- Needed: 40,000 a year, two per folding picnic table, left and right. The bar carries one half of the top, and one end of the carrying handle.
- Datum: the pivot axis, measured along the bar.
- At 0, a leg turns against one face on a 5 mm sleeve. The 9 mm, 90° countersunk head goes in the other face, 0.5 mm deep.
- Between the leg's washer and the handle's shoulder there is 11.5 mm.
- The leaf lies on one edge, 11 mm from the axis, from 88 to 210.5 mm. Its grain runs across the bar, and its moisture swings by six points.
- The leaf has pilots at 103 and 153 mm for 3 × 28 mm screws with 6 mm heads. They must enter it by 6.5 mm.
- The other leaf rests on the bar between 0 and 88 mm. Folded, it lies on the opposite side, 11 mm from the axis.
- The handle's tenon, 11.8 × 5.8 × 7 mm with round ends, enters at 17 mm, long side across the bar.
- Loads: 100 N midway over a 176 mm span; 100 N from the handle.
- Damp, food nearby.

Leaves at 11 mm on both sides and 11.5 mm of room give a 22 × 11.5 mm bar, planed from acacia. It is 185 mm long with round ends, so it reaches 86 mm under the leaf.

Glue would hold the leaf's cross-grain movement and split it, so the screws do the work. The hole at 103 mm is close, 3.2 mm, and fixes the leaf's inner edge. The one at 153 mm is 4.5 mm, so its screw can lean 0.75 mm each way. That matches 50 mm of acacia over six points of moisture. Both holes are countersunk 7 mm wide on both edges, so the same piece serves left and right.

At the first screw at least 460 mm³ of section is left. 100 × 176 / 4 = 4,400 N·mm gives under 10 MPa, which acacia carries easily.

The mortise is 12 × 6 mm and 7.5 mm deep. That leaves 0.1 mm for glue round the tenon, 0.5 mm at its end, and 4 mm of wood behind. The open face is rounded 2 mm; the face toward the leg only has a 0.5 mm chamfer.

CAD program (CadQuery, mm):

```python
"""Inner support."""

import cadquery as cq

BAR_W, BAR_T = 22, 11.5
EDGE_R, EDGE_BREAK = 2, 0.5  # open edges are rounded, those that meet another piece chamfered
SUPPORT_L = 185
SEAM = 88  # top pivot to the leaf's seam edge: the open legs' tops stand twice this apart
LEAF_SCREW_HEAD = 6
LEAF_SCREWS_Y, LEAF_SCREW_HOLES = (15, 65), (3.2, 4.5)  # from the seam edge, and their holes in the support
HANDLE_DROP = 17  # below the top pivots
MORTISE_W, MORTISE_T, TENON_L = 12, 6, 7
GLUE_POCKET = 0.5
HEAD_D = 9
PIVOT_HOLE = 5.2
SUNK = 0.5  # every head lies this far under the wood, clear of what passes over it
SINK_D, LEAF_SINK_D = HEAD_D + 2 * SUNK, LEAF_SCREW_HEAD + 2 * SUNK
MORTISE_DEPTH = TENON_L + GLUE_POCKET
SIDES = (-1, 1)

# Lies along +X from its top pivot, which is countersunk on the upper face.
support = (
    cq.Workplane("XY")
    .center((SUPPORT_L - BAR_W) / 2, 0)
    .slot2D(SUPPORT_L, BAR_W)
    .extrude(BAR_T / 2, both=True)
    .faces("<Z").edges().chamfer(EDGE_BREAK)
    .faces(">Z").edges().fillet(EDGE_R)
    .faces(">Z").workplane(origin=(0, 0, 0))
    .cskHole(PIVOT_HOLE, SINK_D, 90)
)

for y, d in zip(LEAF_SCREWS_Y, LEAF_SCREW_HOLES):  # countersunk on both edges, so that left and right are alike
    for side in SIDES:
        edge = cq.Plane(origin=(SEAM + y, side * BAR_W / 2, 0), xDir=(side, 0, 0), normal=(0, side, 0))
        support = support.copyWorkplane(cq.Workplane(edge)).cskHole(d, LEAF_SINK_D, 90, depth=BAR_W / 2)

mortise = (
    cq.Workplane("XY", origin=(HANDLE_DROP, 0, BAR_T / 2))
    .slot2D(MORTISE_W, MORTISE_T, 90)
    .extrude(-MORTISE_DEPTH)
)

result = support.cut(mortise)
```
